A shaft passes right across a tracked robot and swings one climbing arm at each end, both in line. The gearbox delivers up to 250 N m, and one arm may take it all. Measured from the shaft's middle, the arms' hubs sit from 301 to 356 mm on both sides, on hexagonal bores 26 mm across flats, and must have no play. Bronze bushes of 30.06 mm bore support the shaft from 266 to 286 mm, with 30 mm lip seals just outside them.

The gearbox's hollow output shaft has a 30 mm bore from 16 to 116 mm on one side. It is already closed when the shaft goes in, so its key, 8 × 5 × 110 mm, has to enter afterwards from the middle of the hull. A screw plug M22 × 1.5 holds each arm on. The outside ends see water and grit. We build 40 a year.

Play at the arms would grow at their tips, so both ends get hexagons 26.02 mm across, pressed into the hubs. The same settings mill both ends, which keeps the arms in line.

The blank is hardened shaft steel, 712 mm long, ground to 29.94 and chromed against grit at the seals. A 20 mm bore removes 44% of the mass but only a fifth of the torsional stiffness. The keyseat leaves 2 mm of wall over the bore. As a closed tube, 250 N m / (2 × 478 mm² × 2 mm) gives 131 MPa there.

The seals must slide over the ends without being cut. The hexagons' corners are therefore turned down to 28.5 mm, and a 3 mm ramp leads up to the ground part.

The keyseat is 211 mm long for a 110 mm key: the key is laid in beside the gearbox and pushed along into it. An M3 thread takes its holding screw. The ends are bored 14 mm deep for the plugs.

CAD program (CadQuery, mm):

```python
"""Cross shaft."""

import cadquery as cq

HULL_W = 400
ARM_AT, ARM_T = 144, 12
GEARBOX_X = 80
CROSS_D, CROSS_BORE, CROSS_L, PLUG_D, PLUG_TAP = 30, 20, HULL_W + 2 * (ARM_AT + ARM_T), 22, 14
CROSS_GROUND_D = 29.94
CROSS_END_D, CROSS_FLATS, CROSS_PRESS, CROSS_RAMP = 28.5, 26, 0.02, 3  # hexagon ends, which pass under the seals' lips
CLUTCH_KEY = (8, 5, 110)
CROSS_KEY_DEPTH = 3
CLUTCH_KEYSEAT = (-33, 178)
KEY_SCREW_AT = 71
ARM_HUB_AT = 101
CROSS_FLATS_L, RUN_OUT_D, RUN_OUT_L = ARM_AT + ARM_T - ARM_HUB_AT, 12, 4  # the flats run out with the mill's radius


def cross_keyseat():
    """Length and middle; it is long, so that the key slides into the closed gearbox from the side."""
    return CLUTCH_KEYSEAT[1] - CLUTCH_KEYSEAT[0], sum(CLUTCH_KEYSEAT) / 2 - GEARBOX_X


def cross_end():
    """(diameter, distance from the end): a lead-in for the arm's hub, and another for bush and seal."""
    stub = CROSS_FLATS_L + RUN_OUT_L
    return [(CROSS_FLATS - 1, 0), (CROSS_END_D, CROSS_RAMP), (CROSS_END_D, stub), (CROSS_GROUND_D, stub + CROSS_RAMP)]


half = [(d / 2, CROSS_L / 2 - depth) for d, depth in [(CROSS_BORE, 0), *cross_end()]]
length, middle = cross_keyseat()

shaft = (
    cq.Workplane("XZ")
    .polyline(half + [(r, -z) for r, z in half[::-1]])
    .close()
    .revolve(360, (0, 0, 0), (0, 1, 0))
)

flat_at = (CROSS_FLATS + CROSS_PRESS + RUN_OUT_D) / 2
flats = (
    cq.Workplane("YZ")
    .pushPoints([(flat_at, -CROSS_L / 2), (flat_at, CROSS_L / 2)])
    .slot2D(2 * CROSS_FLATS_L + RUN_OUT_D, RUN_OUT_D, 90)
    .extrude(CROSS_D / 2, both=True)
)
for turn in range(0, 360, 60):
    shaft = shaft.cut(flats.rotate((0, 0, 0), (0, 0, 1), turn))

for end in (-1, 1):
    plug = cq.Workplane("XY", origin=(0, 0, end * CROSS_L / 2)).circle(PLUG_D / 2).extrude(-end * PLUG_TAP)
    shaft = shaft.cut(plug)  # M22 x 1.5 for DIN 908

keyseat = (
    cq.Workplane("YZ", origin=(CROSS_D / 2 - CROSS_KEY_DEPTH, 0, middle))
    .slot2D(length, CLUTCH_KEY[0], 90)
    .extrude(5)
)
key_screw = cq.Workplane("YZ", origin=(0, 0, KEY_SCREW_AT - GEARBOX_X)).circle(3 / 2).extrude(CROSS_D)

result = shaft.cut(keyseat).cut(key_screw)
```
